Needed: the housing that swings in a robot's fork and holds the motor of the last axis. 1,000 a year.

Datum: where the swing axis crosses the tool axis.

- Fork: 110 mm between cheeks, closed 96 mm behind the datum. The housing swings ±115°.
- One side: reducer output, 64 mm across, its face 44 mm from the datum, with eight M6 threads on 42. Peak torque 137 N m.
- Other side: a hollow pivot seats 52 mm from the datum, with a 55.6 mm pilot 6 mm long and six M4 screws on 65 that reach 8 mm into the housing.
- Zero setting: a 6 mm gauge pin goes through the cheek on the pivot's side into the housing, 56 mm ahead of the datum and 39 mm above it.
- Front: a plate 104 wide and 116 high seats 75 mm ahead. It carries the motor, which reaches back 108 mm and is 60 mm square.
- The motor's two sockets face the pivot, up to 38 mm from the tool axis and 66 and 88 mm behind the plate. Plugs go in through the pivot.
- Tool load: 20 kg, 145 mm ahead.
- It hangs at the arm's end, so keep it light.

A light, hollow box with one open end suits a sand casting in A356, made round one core. It is 104 mm wide, which leaves 3 mm to each cheek, and its back ends 62 mm behind the axis with 40 mm corner radii, so it swings clear.

The hollow is off centre: 32 mm toward the reducer and 42 mm toward the pivot, where the motor's sockets need the room. That leaves a 20 mm wall at the reducer, which takes the torque, and 10 mm at the pivot.

The reducer's output sits in a 64 mm bore, 8 mm deep. Eight M6 screws go in from inside, through the 56 mm bore opposite, with heads sunk flush; the motor then passes them by 2 mm. At peak torque each carries 137/0.021/8 = 0.8 kN.

That bore then takes the pivot's pilot and lies right over both sockets. Six M5 threads and two 5 mm dowels in the thick upper and lower walls hold and locate the front plate.

The part in CadQuery (millimetres):

```python
"""Wrist body."""

import math
import cadquery as cq

DRAFT = 1.5
STOCK = 3  # on the cast front, which is machined, with 1 more for the draft; the machined sides have 2
LEAD_IN = 0.8  # chamfer at the mouth of a seat
BODY_BACK, BODY_FRONT, BODY_HALF, BODY_HIGH, BODY_R = -62, 75, 52, 58, 40
POINT = 0.5 / math.tan(math.radians(70))  # length of a 140 degree drill point, in diameters
WAVE_25_OUTPUT = 32  # radius
J5_OUTPUT = -44
BODY_ROOM = (-32, 42, 44)  # near wall, far wall, half height
TRUNNION_PILOT = 56


def outline(y, back, front, high, radius):
    """A section at that y, with its two back corners rounded."""
    return (
        cq.Workplane("XZ", origin=(0, y, 0))
        .moveTo(front, -high)
        .lineTo(front, high)
        .lineTo(back + radius, high)
        .tangentArcPoint((back, high - radius), relative=False)
        .lineTo(back, radius - high)
        .tangentArcPoint((back + radius, -high), relative=False)
        .close()
    )


def turned(corners):
    """A body of revolution about Z, from corners (radius, height)."""
    return cq.Workplane("XZ").polyline(corners).close().revolve(360, (0, 0, 0), (0, 1, 0)).solids().val()


def seat(d, depth):
    """A bore with a lead-in."""
    return turned([(0, 0), (d / 2 + LEAD_IN, 0), (d / 2, -LEAD_IN), (d / 2, -depth), (0, -depth)])


def blind_hole(d, depth, pilot, pilot_depth):
    """A tapped or reamed hole with its drilled pilot."""
    return turned([
        (0, 0), (d / 2, 0), (d / 2, -depth), (pilot / 2, -depth),
        (pilot / 2, -pilot_depth), (0, -pilot_depth - pilot * POINT),
    ])


def placed(tool, workplane, points=((0, 0),)):
    """Copies of a tool at points of a workplane, whose normal points out of the metal."""
    return workplane.pushPoints(points).eachpoint(lambda loc: tool.moved(loc), True)


# a casting parted at y = 0 that narrows toward both of its faces
wrist_body = (
    outline(0, BODY_BACK, BODY_FRONT + STOCK + 1, BODY_HIGH + 1, BODY_R)
    .extrude(BODY_HALF + 2, taper=DRAFT)
    .mirror("XZ", union=True)
    .faces("<Y or >Y").edges("not >X").fillet(10)
)

near, far, high = BODY_ROOM
wrist_room = (
    outline(far, BODY_BACK + 10, BODY_FRONT + 2 * STOCK, high, 30)
    .extrude(far - near)
    .faces("<Y or >Y").edges("not >X").fillet(5)
)

body = wrist_body.cut(wrist_room).intersect(cq.Workplane("XY").box(2 * BODY_FRONT, 2 * BODY_HALF, 200))

# seats of the reducer's output and of the trunnion
body = body.cut(placed(seat(2 * WAVE_25_OUTPUT, BODY_HALF + J5_OUTPUT), cq.Workplane("XZ", origin=(0, -BODY_HALF, 0))))
body = body.cut(placed(seat(TRUNNION_PILOT, 12), cq.Workplane("ZX", origin=(0, BODY_HALF, 0))))

# M6 screws into the reducer's output, with counterbores from the room
j5_clear = cq.Workplane("XZ", origin=(0, J5_OUTPUT, 0)).polarArray(21, 22.5, 360, 8).circle(6.6 / 2).extrude(J5_OUTPUT - near)
j5_spot = cq.Workplane("XZ", origin=(0, near, 0)).polarArray(21, 22.5, 360, 8).circle(11 / 2).extrude(6)
body = body.cut(j5_clear).cut(j5_spot)

# M4 threads for the trunnion, through the wall
trunnion_bolts = cq.Workplane("XZ", origin=(0, BODY_HALF, 0)).polarArray(65 / 2, 0, 360, 6).circle(4 / 2).extrude(BODY_HALF - far + 1)
body = body.cut(trunnion_bolts)

# M5 threads and dowels of 5 for the J6 plate
j6_plate = cq.Workplane("YZ", origin=(BODY_FRONT, 0, 0))
j6_points = [(x, y) for y in (-51.5, 51.5) for x in (-30, 0, 30)]
body = body.cut(placed(blind_hole(5, 9.6, 4.2, 11.2), j6_plate, j6_points))
body = body.cut(placed(blind_hole(5, 6, 4.9, 7.5), j6_plate, [(-15, -51.5), (15, 51.5)]))

# for the gauge pin of 6 with which an axis is set to zero
body = body.cut(placed(blind_hole(6, 6, 5.9, 7.5), cq.Workplane("ZX", origin=(56, BODY_HALF, 39))))

result = body
```
